Low on each flank of a robot, a drive wheel shows in a 340 mm wide gap between two plastic end covers, and a panel must close this gap from 35 mm above the floor up to behind the middle cover, whose lower edge is at 80 mm. Measured from the robot's centre plane, the panel's back rests on two spacers at 255 mm, 112 mm to each side of the axle and 55 mm above the floor, and the middle cover's inner face is at 258; the wheel's fittings reach out to 243.4 mm. It is kicked, splashed and wiped, comes off for a wheel change, and is needed 400 times a year.

Between the spacers and the middle cover there are exactly 3 mm, so a flat 3 mm plate fits without a fold, and its coating touches the cover. It is of steel S355, zinc-plated under the coating, for the sake of a hard kick: midway between the two screws, 224 mm apart, 500 N stress it to 287 MPa. Aluminium 5052-H32 yields at 193, so that it stays bent from about 340 N, and by 500 N it is pushed onto the wheel's fittings. The steel yields only at about 620 N and bends by 4 mm at 500 N. It weighs 0.52 kg, against 0.18 in aluminium.

I cut it by laser from the steel sheet, which needs no tool, brush the edges to a 0.3 mm break because hands and shoes meet them, and powder coat it grey over the zinc.

It is 338 mm long, 1 mm short of each end cover. At 65 mm high it reaches up to 100 mm and so overlaps the middle cover by 20 mm, which leaves no open slot for spray. The corners are rounded by 2 mm. Two 4.5 mm holes, 20 mm above the lower edge, take M4 screws. The wheel's fittings keep 11.6 mm of clearance behind it.

The part in CadQuery (millimetres):

```python
"""Sill, drawn lying flat: x runs along the flank from the axle, y up from the lower edge (35 above the floor), z outward from the back."""

import cadquery as cq

GROUND = 35
SHELL_END = 170
SILL_H = 65
SILL_T = 3  # steel S355; 5052-H32 this thick stays bent from a kick of 340 N
SILL_SCREW_Y = 112
SILL_SCREW_Z = 55
EDGE_BREAK = 0.3  # on the cut edges of large sheet pieces that a hand or a cable meets
CLEAR = {3: 3.4, 4: 4.5, 5: 5.5, 6: 6.6, 8: 9}
BOTH = (-1, 1)

brushed = True

sill = (
    cq.Workplane("XY")
    .box(2 * SHELL_END - 2, SILL_H, SILL_T, centered=(True, False, False))
    .edges("|Z")
    .fillet(2)
)
if brushed:
    sill = sill.faces("|Z").edges().chamfer(EDGE_BREAK)
sill = (
    sill.faces(">Z")
    .workplane(origin=(0, 0, 0))
    .pushPoints([(s * SILL_SCREW_Y, SILL_SCREW_Z - GROUND) for s in BOTH])
    .hole(CLEAR[4])
)

result = sill
```
